This part closes the back of a blade gauge's 108 x 22 mm bar and carries its removable reading head; 20,000 are needed a year. From the bar's middle on the seam (x along the bar, y toward the head, z forward), the front half has 3.6 mm bosses reaching z = -1 at (±50.7, 0), (0, -7.75), (0, 8.35) and (±21, 8.35), for 1.7 mm screws from behind; two sliders run between x = ±5.4 and ±48.9, with wings 11 mm wide reaching z = -0.1 and necks 8.6 mm wide reaching z = -2.5, and their 3.2 mm springs, lugs and posts lie along y = -7.75, out to x = ±52.1 and down to z = -0.9. The 52 x 33 mm head rests at z = 0, centred on y = 24.7, must seat freely against the bar's edge at y = 11, has magnets at y = 15.4 and 35.2 and 3.4 mm slots, 4 mm deep, running outward from (±21.6, 36.8), and may be pushed with 50 N.

The head's push is the main load, so I settle the tab first. It is as wide as the head, 52 mm, and 2.5 mm thick: 50 N on the middle of the head, 13.7 mm from the bar's edge, gives about 14 MPa beside a magnet pocket, and at the head's outer edge about 31 MPa.

I mould bar half and tab as one piece in ABS, with groove, spring channel and pockets all open toward the seam. The slot is 9 mm wide, 0.2 mm a side clear of the necks, so that it cannot fight the front half's guidance.

Two pockets take 6 x 1.5 mm magnets, 1 mm nearer the bar than the head's own, so that their pull also seats the head on the edge. Two 3.2 mm studs, 3.8 mm high, place it along the bar with 0.1 mm a side. They stand 0.7 mm clear of the slots' ends, so they never hold the head off its edge. The end sockets and screw holes are 0.4 mm longer along the bar, to allow for shrinkage.

CAD program (CadQuery, mm):

```python
"""Rear frame. Here z = 0 is the bar's front face, 4 mm in front of the seam."""

from math import radians, tan

import cadquery as cq

DRAFT, FINE_DRAFT = 1, 0.5
PLAY = 0.2  # a side, where mouldings run
FIT = 0.1  # a side, where mouldings locate
SCREW_HEAD_H = 0.6
CLEAR_D = 2
BOSS_D = 3.6
SINK_D, SINK_DEPTH, SINK_FLOOR = 3.4, SCREW_HEAD_H, 0.9
MAGNET_D = 6
TAB_MAGNET_H = 1.5
MAGNET_PITCH = 19.8
MAGNET_BIAS = 1  # the tab's magnets lie nearer the bar, and draw the head against its edge
BAR_L, BAR_W, BAR_T, BAR_R, BAR_EDGE, BAR_DRAFT = 108, 22, 6.5, 3, 0.8, 3
SEAM_Z = -4  # where the frames meet
SLOT_L, SLOT_W, SLOT_CUT_L, SLOT_CUT_W, SLOT_R, SLOT_EDGE = 96.4, 8.8, 3, 1.25, 1, 0.7
LIP, WALL, RIB = 2.2, 1.5, 1
GROOVE_Y = 5.7
CHANNEL_W = 3.5
CHANNEL_Y = WALL + CHANNEL_W / 2 - BAR_W / 2  # both springs lie in the rail away from the head
RAIL_Y = (GROOVE_Y + BAR_W / 2) / 2  # the other rail carries the head
CORE_L = 3.2
RAIL_SCREWS = (-5, 0, 5)
FRAME_SEAT_Z = -BAR_T + SINK_DEPTH
STUD_D, STUD_H, STUD_LEAD = SINK_D - 2 * FIT, 3.8, 0.3
STUD_FLOAT = 0.6  # the studs stand this far out along the head's slots, clear of their ends
JAW_IN = 5.4
JAW_OUT = 23.4
TRAVEL = 25.5
END_BOSS_X = JAW_OUT + TRAVEL + BOSS_D / 2  # the end bosses stop the sliders
FRAME_SCREWS = [(END_BOSS_X, 0), (-END_BOSS_X, 0), (0, CHANNEL_Y), *[(n * (CORE_L + RIB), RAIL_Y) for n in RAIL_SCREWS]]
HEAD_Y = 24.7
HEAD_L = 52
HEAD_W = 33
HEAD_R = 3.2
WINDOW_Y = 0.6
CASE_SCREW_X, CASE_SCREW_Y = 21.6, 11.5
CASE_SCREWS = [(i * CASE_SCREW_X, WINDOW_Y + j * CASE_SCREW_Y) for j in (1, -1) for i in (1, -1)]
MAGNETS = [(0, WINDOW_Y + j * MAGNET_PITCH / 2) for j in (1, -1)]


def level(z):
    return cq.Workplane("XY", origin=(0, 0, z))


def rounded_rect(length, width, radius):
    return cq.Sketch().rect(length, width).vertices().fillet(radius).reset()


def slot_outline(width):
    x, y = SLOT_L / 2, width / 2
    cut_x, cut_y = x - SLOT_CUT_L, y - SLOT_CUT_W
    points = [
        (x, -cut_y), (x, cut_y), (cut_x, y), (-cut_x, y),
        (-x, cut_y), (-x, -cut_y), (-cut_x, -y), (cut_x, -y),
    ]
    return cq.Sketch().polygon([*points, points[0]]).vertices().fillet(SLOT_R).reset()


def groove_outline():
    """The room between the frames' lips, for the sliders' wings. Its narrow middle is their inner stop."""
    length = BAR_L / 2 - WALL - FIT - JAW_IN
    x, y = JAW_IN + length / 2, (GROOVE_Y + CHANNEL_Y) / 2
    return (
        cq.Sketch()
        .rect(2 * JAW_IN, SLOT_W + 2 * PLAY)
        .push([(-x, y), (x, y)])
        .rect(length, GROOVE_Y - CHANNEL_Y)
        .reset()
        .clean()
    )


def channel_outline():
    """The room for the springs and the sliders' lugs."""
    return (
        cq.Sketch()
        .push([(0, CHANNEL_Y)])
        .rect(BAR_L - 2 * WALL, CHANNEL_W)
        .reset()
        .vertices("<Y")
        .fillet(RIB)
        .reset()
    )


frame = (
    level(SEAM_Z)
    .placeSketch(rounded_rect(BAR_L, BAR_W, BAR_R))
    .extrude(-BAR_T - SEAM_Z, taper=BAR_DRAFT)
)
tab_w = HEAD_Y + HEAD_W / 2
tab = (  # mounting tab
    level(SEAM_Z)
    .placeSketch(rounded_rect(HEAD_L, tab_w, HEAD_R))
    .extrude(-BAR_T - SEAM_Z, taper=BAR_DRAFT)
    .translate((0, tab_w / 2, 0))
)
frame = frame.union(tab).faces("<Z").edges().fillet(BAR_EDGE)
frame = frame.cut(level(SEAM_Z).placeSketch(groove_outline()).extrude(-BAR_T + LIP - SEAM_Z))
frame = frame.cut(level(SEAM_Z).placeSketch(channel_outline()).extrude(-BAR_T + WALL - SEAM_Z, taper=FINE_DRAFT))
frame = frame.cut(
    level(-BAR_T + LIP)
    .placeSketch(slot_outline(SLOT_W + 2 * FIT))  # the front frame alone guides the sliders
    .extrude(-LIP, taper=-DRAFT)
)
frame = frame.newObject(frame.faces("<Z").val().innerWires()[0].Edges()).fillet(SLOT_EDGE)

# The tab has two magnet pockets, and two studs that enter the head's slots. They place it along the bar,
# and leave it free to seat on the bar's edge, which sets its angle
frame = frame.cut(
    level(SEAM_Z)
    .pushPoints([(x, HEAD_Y - MAGNET_BIAS + y) for x, y in MAGNETS])
    .circle(MAGNET_D / 2 + FIT)
    .extrude(-TAB_MAGNET_H)
)
stud = cq.Solid.makeCone(STUD_D / 2, STUD_D / 2 - STUD_H * tan(radians(FINE_DRAFT)), STUD_H)
frame = frame.union(
    level(SEAM_Z)
    .pushPoints([(x, HEAD_Y + STUD_FLOAT + y) for x, y in CASE_SCREWS[:2]])
    .eachpoint(stud)
)
frame = frame.faces(">Z").edges().chamfer(STUD_LEAD)

# Boss sockets, screw holes and counterbores; those at the ends are long, to allow for shrinkage
for d, z, depth in ((BOSS_D + 2 * FIT, FRAME_SEAT_Z + SINK_FLOOR, LIP), (CLEAR_D, FRAME_SEAT_Z, LIP), (SINK_D, -BAR_T, SINK_DEPTH)):
    frame = frame.cut(
        level(z)
        .pushPoints(FRAME_SCREWS[:2])
        .slot2D(2 * PLAY + d, d)
        .pushPoints(FRAME_SCREWS[2:])
        .circle(d / 2)
        .extrude(depth)
    )

result = frame
```
